Design the bearing on which a steering fin's shaft turns where it leaves the dry housing of an underwater vehicle. The shaft is 9.46 mm across and swings slowly by ±25°, with up to 36 N across it, in fresh or sea water. All depths count from the housing's outer flat: the bore is 12.5 mm wide and 10.5 mm deep, and a rubber seal on its floor needs 2.3 mm of height, which the bearing must keep free and close off. Outside, the fin's round stock, 17 mm across, ends 8.3 mm from the flat. Forty are needed a year.

Acetal runs wet without grease and doesn't corrode against the shaft, so the bush is turned from acetal bar.

The shank is 8.2 mm long, which leaves exactly the seal's 2.3 mm below it. A flange sits on the flat and sets that depth. It is 8 mm thick, so it also doubles the bearing's length to 16.2 mm. The pressure is then 36 N / (9.5 × 16.2 mm) = 0.23 MPa, which is very little for acetal.

The flange is 17 mm across, like the fin's stock, and ends 0.3 mm short of it. If the press fit ever creeps, the stock traps the bush.

The shank is 12.59 mm across, 0.09 mm over its hole. Pressing it in closes the bore by about as much, so the shank is bored to 9.66 mm and the flange to 9.55 mm. Both then run with about 0.1 mm of play.

CAD program (OpenSCAD, mm):

```openscad
// Fin bush.

$fn = 96;

SEAL_BORE = 12.5;
SEAL_FLOOR_Y = 41.5;
SEAL_ROOM = 2.3;
// the fin's stock traps the pressed bush
BUSH_PRESS = 0.09;
BUSH_BORE = 9.55;
BUSH_FLANGE_D = 17;
BUSH_FLANGE_L = 8;
BUSH_SHANK_BORE = 9.66;  // closes to the running size as the bush is pressed in
FLAT_HALF = 52;

BUSH_SHANK = FLAT_HALF - SEAL_FLOOR_Y - SEAL_ROOM;

r = (SEAL_BORE + BUSH_PRESS) / 2;
bore = BUSH_BORE / 2;
shank_bore = BUSH_SHANK_BORE / 2;
flange = BUSH_FLANGE_D / 2;

module bush() {
    // Half section of a round piece, as (radius, z).
    rotate_extrude()
        polygon([
            [bore, 0.5],
            [shank_bore, 0],
            [shank_bore, -BUSH_SHANK],
            [r - 0.4, -BUSH_SHANK],
            [r, 0.4 - BUSH_SHANK],
            [r, 0],
            [flange, 0],
            [flange, BUSH_FLANGE_L - 0.5],
            [flange - 0.5, BUSH_FLANGE_L],
            [bore + 0.4, BUSH_FLANGE_L],
            [bore, BUSH_FLANGE_L - 0.4]
        ]);
}

bush();
```
